Needed: the metal part of a robot's fingertip segment. Datum: its joint axis; y to the back, z to the tip.
- Joint: a hardened 3 mm pin fixed in the inner segment, whose pocket is 10.6 mm wide and reaches 4.3 mm behind the axis. The ears beside the pocket are rounded to 3.4 mm about the axis, and the part curls round them by up to 105 degrees.
- A return spring on that pin is 4.7 mm over its coils and 6.8 mm wide. Its moving leg presses on this part, 2.1 mm behind the axis.
- A link 2 mm thick pulls with up to 200 N on a 2 mm pin at y -4.5, z 5.9. The pin is fixed here.
- When open, the part rests on a land 8 mm wide, from y 5.1, z 1.5 to y 6.5, z 0.7.
- A rubber pad covers the palm side. Under it lies a film sensor, 16 x 6 mm, with its middle at z 36 and a lead towards the joint.
- Knock: 100 N on the pad at z 33.
- Length to the tip: up to 50 mm.
- Indoor use; 800 a year.

The knock sets the joint's strength: 100 × 33 / 4.6 = 720 N on the land, spread over about 12.7 mm², is 57 MPa. The joint pin then carries some 770 N.

The hub is 10.4 mm wide, for 0.1 mm of play a side. A 7 mm pocket for the spring leaves two 1.7 mm walls on the pin, and with their lead-ins they bear about 92 MPa. Milled 6061-T6 takes that. Aluminium running on the pin is a compromise that saves two bushes.

Two 3 mm lugs hold the link's pin in 1.99 mm press holes. The 2.6 mm slot between them gives the link 0.3 mm a side.

The back is one solid shell, 46 mm long to the tip, and the pad is bonded along a curved seam. The sensor's seat has 0.2 mm all round, and a 1.6 mm groove leads its wire to the link's slot. A nail is recessed 0.25 mm in the back.

The part in build123d (millimetres):

```python
"""Finger outer shell."""

import math
from bisect import bisect
from itertools import accumulate
from build123d import *

RUN = 0.03
PRESS = 0.01
LINK_PIN = 2
JOINT_PIN = 3
LEAD_IN = 0.3
PIN_SEAT = LINK_PIN - PRESS
LUG = (-4.5, 5.9)
EAR_R = 3.4
HUB_R = 3.9
HUB_W = 10.4
LUG_W = 8.6
LUG_R = 2
LUG_SLOT = 2.6
TIP_FACE = ((2.3, 3), (9, -0.6))
THUMB_TIP_FACE = ((3, 6), (9, 4.6))
TIP_ROWS = [(-4, 7.6, -7.2, 7.3, 3), (0, 7.6, -7.1, 7.2, 3), (6, 7.3, -6.6, 6.7, 2.8), (12, 7, -6.4, 6, 2.7), (18, 6.9, -6.4, 5.5, 2.6), (25, 6.8, -6.7, 5.1, 2.6),
            (32, 6.6, -6.9, 4.6, 2.6), (38, 6.1, -6.3, 3.8, 2.5), (41, 5.5, -5.5, 3.2, 2.4), (43, 4.6, -4.6, 2.6, 2.3), (44.6, 3.4, -3.6, 1.8, 2.2), (45.6, 2, -2.5, 0.8, 2.1), (46, 0.8, -1.3, -0.1, 2)]
TIP_SEAM = [(-2.4, 2), (-1.7, 5), (-0.3, 10), (0.6, 16), (-0.4, 24), (-1.3, 34), (-0.7, 50)]
THUMB_TIP_ROWS = [(-4, 7.6, -7.6, 8.2, 3), (0, 7.6, -7.5, 8.2, 3), (6, 7.5, -7, 8, 2.9), (12, 7.3, -6.7, 7.7, 2.8), (18, 7.2, -6.5, 7.4, 2.7), (26, 7.1, -6.6, 7.1, 2.7), (33, 7, -6.7, 7, 2.6),
                  (40, 6.5, -6, 6.2, 2.5), (43, 5.9, -5.1, 5.4, 2.4), (45, 5, -4.1, 4.6, 2.3), (46.6, 3.7, -2.9, 3.6, 2.2), (47.6, 2.2, -1.5, 2.4, 2.1), (48, 0.8, -0.1, 1.2, 2)]
THUMB_TIP_SEAM = [(-4.6, 4), (-2.2, 9.8), (0.4, 15.5), (1.7, 21), (1.1, 30), (0.6, 40), (0.5, 50)]
NAIL_FROM, NAIL_END, NAIL_W, NAIL_DEEP = 30.5, 1.8, 9.4, 0.25
SENSOR_L = 16
SENSOR_W = 6
SENSOR_END = 2
SENSOR_SINK = 0.9
TAIL_W = 1.6
SPRING_WIRE = 0.5
SPRING_D = 4.2
SPRING_FLOOR = (SPRING_D + SPRING_WIRE) / 2
SPRING_POCKET = (7, 3.9)
THUMB_EAR_R = 7


def polar(radius, angle, centre=(0, 0)):
    return (centre[0] + radius * math.cos(math.radians(angle)), centre[1] + radius * math.sin(math.radians(angle)))


def level(y):
    """The plane at that y, drawn on in x and z; it faces the palm side."""
    return Plane.XZ.offset(-y)


def outline(points, radius=0):
    """A closed polygon; a third number rounds that corner, radius rounds all the others."""
    with BuildSketch() as shape:
        with BuildLine():
            Polyline(*[p[:2] for p in points], close=True)
        make_face()
        for p in points:
            if r := p[2] if len(p) > 2 else radius:
                fillet(shape.vertices().sort_by_distance((p[0], p[1], 0))[0], r)
    face = shape.sketch.face()
    return face if face.normal_at().Z > 0 else -face


def lobe(a, ra, b, rb):
    """Two circles and the tangents between them."""
    way, spread = math.degrees(math.atan2(b[1] - a[1], b[0] - a[0])), math.degrees(math.acos((ra - rb) / math.dist(a, b)))
    p = [polar(ra, way + spread, a), polar(ra, way - spread, a), polar(rb, way - spread, b), polar(rb, way + spread, b)]
    with BuildSketch() as shape:
        with BuildLine():
            ThreePointArc(p[0], polar(ra, way + 180, a), p[1])
            Line(p[1], p[2])
            ThreePointArc(p[2], polar(rb, way, b), p[3])
            Line(p[3], p[0])
        make_face()
    return shape.sketch


def across(shape, width):
    """A side outline as a body that wide, centred on the digit."""
    with BuildPart() as body:
        with BuildSketch(Plane.YZ):
            add(shape)
        extrude(amount=width / 2, both=True)
    return body.part


def rod(d, plane, length):
    """A drill's or a boss's cylinder from a plane along its normal."""
    return Solid.make_cylinder(d / 2, length, plane)


def cross_hole(d, at, length=40):
    return rod(d, Plane((-length / 2, *at), z_dir=(1, 0, 0)), length)


def sink(d, plane):
    """A 90 degree countersink of that diameter in the plane, which narrows along its normal."""
    return Solid.make_cone(d / 2 + 0.5, 0, d / 2 + 0.5, plane.offset(-0.5))


def pin_seat(d, at, width):
    """A hole across a piece that wide, with a lead-in at each mouth."""
    return [cross_hole(d, at), *(sink(d + 2 * LEAD_IN, Plane((way * width / 2, *at), z_dir=(-way, 0, 0))) for way in (1, -1))]


def between(rows, z):
    """The row at height z, on curves that pass through the given rows and never overshoot them."""
    rates = [[(v - u) / (b[0] - a[0]) for u, v in zip(a, b)] for a, b in zip(rows, rows[1:])]
    slopes = [rates[0], *([2 * p * q / (p + q) if p * q > 0 else 0 for p, q in zip(a, b)] for a, b in zip(rates, rates[1:])), rates[-1]]
    k = min(max(bisect([r[0] for r in rows], z) - 1, 0), len(rows) - 2)
    h = rows[k + 1][0] - rows[k][0]
    t = (z - rows[k][0]) / h
    return [(1 + 2 * t) * (1 - t) ** 2 * a + t * (1 - t) ** 2 * h * p + t * t * (3 - 2 * t) * b + t * t * (t - 1) * h * q for a, b, p, q in zip(rows[k], rows[k + 1], slopes[k], slopes[k + 1])]


def spaced(points, count):
    """So many points at even steps along a polyline."""
    run = [0, *accumulate(math.dist(a, b) for a, b in zip(points, points[1:]))]
    spots = [(min(bisect(run, s := run[-1] * k / (count - 1)) - 1, len(points) - 2), s) for k in range(count)]
    return [tuple(a + (b - a) * (s - run[i]) / (run[i + 1] - run[i]) for a, b in zip(points[i], points[i + 1])) for i, s in spots]


def full(angle, n):
    """A point of the unit superellipse."""
    c, s = math.cos(angle), math.sin(angle)
    size = (abs(c) ** n + abs(s) ** n) ** (-1 / n)
    return c * size, s * size


def digit_skin(rows, inset=0.0, start=-1, count=24):
    """A finger segment lofted through its rows; the loft closes on itself on the pad side (start -1) or the back (1)."""
    fine = [between(rows, rows[0][0] + (rows[-1][0] - rows[0][0]) * math.sin(k * math.pi / 400)) for k in range(201)]
    wires = []
    for z, _ in spaced([r[:2] for r in fine], count):
        _, half, front, back, n = between(rows, z)
        if half > inset + 0.7:
            ring = [full(start * math.pi / 2 + k * math.pi / 10, n) for k in range(20)]
            points = [Vector((half - inset) * c, (front + back) / 2 + ((back - front) / 2 - inset) * s, z) for c, s in ring]
            wires.append(Wire([Edge.make_spline(points, periodic=True, parameters=list(range(21)))]))
    return Solid.make_loft(wires)


def seam_front(seam):
    """All that lies on the pad's side of a seam."""
    with BuildSketch() as shape:
        with BuildLine():
            Spline(*seam)
            Polyline(seam[-1], (-14, seam[-1][1]), (-14, seam[0][1]), seam[0])
        make_face()
    return shape.sketch


def tip_side(thumb):
    """The side outline that trims an outer segment at its joint."""
    with BuildSketch() as shape:
        if thumb:
            add(outline([(-9, 10.6), (-2.5, 9.2), *THUMB_TIP_FACE, (9, 49), (-9, 49)]))
            Circle(THUMB_EAR_R + 0.4, mode=Mode.SUBTRACT)
        else:
            add(outline([(-9, 10.2), (-1.8, 5.1), *TIP_FACE, (9, 49), (-9, 49)]))
            Circle(EAR_R + 0.4, mode=Mode.SUBTRACT)
    return shape.sketch


def tip_lugs(thumb):
    top = LUG[1] + LUG_R
    with BuildSketch() as shape:
        add(lobe((0, 0), HUB_R - 0.5, LUG, LUG_R))
        add(outline([(0, 0), (2.5, 0), (2.5, top + 2 * thumb), *([(-2.1, top + 2), (-2.9, top)] if thumb else []), (LUG[0], top), LUG]))
    return across(shape.sketch, LUG_W)


def sensor_plane(thumb):
    """The floor of the force sensor's seat, about the sensor's middle; it faces the pad."""
    z = (THUMB_TIP_ROWS if thumb else TIP_ROWS)[-1][0] - SENSOR_END - SENSOR_L / 2
    floor = between([(z, y) for y, z in (THUMB_TIP_SEAM if thumb else TIP_SEAM)], z)[1] + SENSOR_SINK
    return Plane((0, round(floor, 1), z), x_dir=(0, 0, 1), z_dir=(0, -1, 0))


def sensor_shape(plane, grow, height):
    with BuildPart() as body:
        with BuildSketch(plane):
            SlotOverall(SENSOR_L + 2 * grow, SENSOR_W + 2 * grow)
        extrude(amount=height)
    return body.part


thumb = False

rows, slot_end = THUMB_TIP_ROWS if thumb else TIP_ROWS, LUG[1] + LUG_R + 1.4
nail_to, sensor_from, (pocket_w, pocket_end) = rows[-1][0] - NAIL_END, sensor_plane(thumb).origin.Z - SENSOR_L / 2, SPRING_POCKET
with BuildPart() as nail:
    with BuildSketch(level(9)):
        add(outline([(-NAIL_W / 2, NAIL_FROM, 3), (NAIL_W / 2, NAIL_FROM, 3), (NAIL_W / 2 - 0.6, nail_to, 4), (0.6 - NAIL_W / 2, nail_to, 4)]))
    extrude(amount=6.6 if thumb else 8.2)
    add(digit_skin(rows, NAIL_DEEP), mode=Mode.SUBTRACT)
with BuildPart() as shell:
    add(digit_skin(rows))
    add(across(tip_side(thumb), 30), mode=Mode.INTERSECT)
    add([across(seam_front(THUMB_TIP_SEAM if thumb else TIP_SEAM), 30), nail.part], mode=Mode.SUBTRACT)
    with BuildSketch(Plane.YZ):  # hub
        Circle(HUB_R)
        add(outline([(-1, 0), (HUB_R, 0), (HUB_R, 10.5 if thumb else 6), (-1, 10.5 if thumb else 6)]))
    extrude(amount=HUB_W / 2, both=True)
    add(tip_lugs(thumb))
    with BuildSketch(level(SPRING_FLOOR)):  # slot for the link, pocket for the return spring
        with Locations((0, slot_end - 10)):
            SlotOverall(20, LUG_SLOT, rotation=90)
        add(outline([(-pocket_w / 2, -9), (pocket_w / 2, -9), (pocket_w / 2, pocket_end, 1.3), (-pocket_w / 2, pocket_end, 1.3)]))
    extrude(amount=12, mode=Mode.SUBTRACT)
    add(sensor_shape(sensor_plane(thumb), 0.2, 5), mode=Mode.SUBTRACT)  # seat of the force sensor
    with BuildSketch(level(SPRING_FLOOR if thumb else 1.5)):  # groove for its lead
        with Locations((0, (slot_end + sensor_from) / 2)):
            SlotCenterToCenter(sensor_from - slot_end + 1, TAIL_W, rotation=90)
    extrude(amount=6, mode=Mode.SUBTRACT)
    add([*pin_seat(JOINT_PIN + RUN, (0, 0), HUB_W), *pin_seat(PIN_SEAT, LUG, LUG_W)], mode=Mode.SUBTRACT)

result = shell.part
```
